This plate closes one end of the upper bath in a gel insert and serves as its leg. Sideways sizes are from the centreline; depths are below the terminal block's top.

- Inner face takes the bonded acrylic ends of: bath floor, ±32, depth 20 to 26; side walls, 32 to 38 each side, 6 to 26; guide plate, ±38, 61 to 67; two bars, ±6, 8 to 14 and 73 to 79.
- Terminal block, 30 x 15.5 mm, sits 6 mm outboard of that face.
- Plug axis: vertical, in the block's seam. Nut 9.1 over corners, underside at 5.5; stud 3.5, down to 10.7.
- A sleeved lead, 1.2 mm, goes from nut to bath at 4.1. A wire lying on the lower bar leaves outward, drawn by a 1.2 mm needle.
- Tube ends at 95 clear the bench by 5; tank bottom at 115.5.
- 30 N outward on the plug, 25.5 above the block.
- Transparent; dilute alkali, acid, bleach.
- 300 a year.

The plate has to be clear, resist dilute alkali and take solvent cement, so it is milled from 6 mm cast acrylic. The cast faces stay as they are for the seams.

It is 76 mm wide, to cover the side walls, and 102 high, which puts the tube ends 7 mm above the bench.

Half of a 9.5 mm well, 5.5 deep, and half of a 3.6 mm pilot hole are cut in its outer face; the block holds the other halves, and the two are drilled together after cementing. The well leaves 1.25 mm towards the bath. Across it, the sideways load gives 30 x 31 / (66.5 x 6²/6) = 2.3 MPa, which is low for acrylic.

Two 1.6 mm holes pass the wires. The upper one is above the side walls, so no bath stands against it. The lower one is tangent to the bar's top, where the wire lies. Outer edges are broken by 0.3 mm, except the top one, which meets the block.

The part in CadQuery (millimetres):

```python
"""Cathode end plate. Its lead enters the chamber above the side walls, where no buffer stands.

Origin on the plug's axis at the top edge, y up, z outward, so the brief's depths are -y.
Names ending in _Z are heights above the plate's foot.
"""

import cadquery as cq

SHEET = 6
WIDTH = 76
HEIGHT = 102
EDGE_BREAK = 0.3
LOWER_BAR_Z = 23
WELL_D, WELL_DEPTH = 9.5, 5.5
PILOT_D, PILOT_DEPTH = 3.6, 13.5  # centres the stud
NUT_H = 2.8
WELL_Z = HEIGHT - WELL_DEPTH
LEAD_HOLE = 1.6
ANODE_HOLE_Z = LOWER_BAR_Z + SHEET + LEAD_HOLE / 2
SOLDER_Z = WELL_Z + NUT_H / 2  # where each lead leaves its nut


def plug_seat():
    """Well and pilot hole, drilled on the seam once the block is cemented to its plate."""
    well = cq.Workplane("XZ").circle(WELL_D / 2).extrude(WELL_DEPTH)
    pilot = cq.Workplane("XZ").circle(PILOT_D / 2).extrude(PILOT_DEPTH)
    return well.union(pilot)


def make_anode_end_plate():
    return (
        cq.Workplane("XY")
        .box(WIDTH, HEIGHT, SHEET, centered=(True, False, False))
        .translate((0, -HEIGHT, -SHEET))
        .faces(">Z")
        .edges("not >Y")
        .chamfer(EDGE_BREAK)
        .pushPoints([(0, ANODE_HOLE_Z - HEIGHT)])
        .hole(LEAD_HOLE)
        .cut(plug_seat())
    )


plate = make_anode_end_plate().pushPoints([(0, SOLDER_Z - HEIGHT)]).hole(LEAD_HOLE)

result = plate
```
